The bench of a garden swing needs a soft filling for its seat and for its back. One pad should serve for both, giving 40,000 a year.

The armrests are 1,330 mm apart, and the pad in its cover has to pass between them. The seat should be at least 380 mm deep. The back frame ends 446 mm above the corner where seat and back meet, measured along the back, and the back pad should not stand above it. The back pad rests on the rounded rear edge of the seat pad, which puts its lower edge about 20 mm up from that corner. Under the seat pad is a mesh of 4 mm wires; behind the back pad is a cloth sling.

The cover is 0.3 mm cloth with turned seams, sewn to fit your pad. The rear edge of the seat pad and the lower edge of the back pad are sewn together there, so they must roll against each other. People sit on it for hours, and it is taken indoors for the winter.

I make it a plain slab of foam, 1,324.8 × 423.8 × 36.8 mm. The length leaves about 2.6 mm at each armrest for the cover and its seams. The depth passes 380. On the back, the pad in its cover is 425 mm long and starts 20 mm up, so it ends at 445 mm, about 1 mm below the top of the back frame. Sawn foam and a sewn cover vary by more than that, so some pads would stand above the frame. The pad must therefore become 5 mm less deep than drawn: 418.8 mm of foam, 420 mm in its cover. With the rear edge of the seat pad kept where it is, the back pad then ends at 440 mm, 6 mm below the top, and the seat still passes 380. One pad then does for both places.

The four long edges are rounded at 17.4 mm, almost half the thickness. Where seat and back meet, two round edges can roll on each other, and at the front there is no hard corner behind the knees.

The section is the same from end to end. A contour saw can therefore cut it from slab foam without a mould, and the ends are simply sawn square. How far the foam settles over the wires under a sitter has to be tested.

The model, in OpenSCAD:

```openscad
// Foam pad.

$fn = 96;

SEAT_TUBE = [28, 2.5];
ARM_X = 677.5;
RAIL_R = SEAT_TUBE[0] / 2;
CLOTH = 0.3;
CREASE = 0.5;
SEAM_TURN = CREASE + CLOTH;  // a seam allowance turns over so far beyond its panel's outline
SLING_R = RAIL_R + CLOTH;

PAD_W = 2 * (ARM_X - SLING_R);
PAD_L = 425;
PAD_T = 38;
PAD_EDGE = 18;

FOAM_W = PAD_W - 2 * SEAM_TURN;
FOAM_L = PAD_L - 4 * CLOTH;
FOAM_T = PAD_T - 4 * CLOTH;
FOAM_EDGE = PAD_EDGE - 2 * CLOTH;

module foam() {
    rotate([90, 0, 90])
        linear_extrude(height = FOAM_W, center = true)
            offset(r = FOAM_EDGE)
                square([FOAM_L - 2 * FOAM_EDGE, FOAM_T - 2 * FOAM_EDGE], center = true);
}

foam();
```
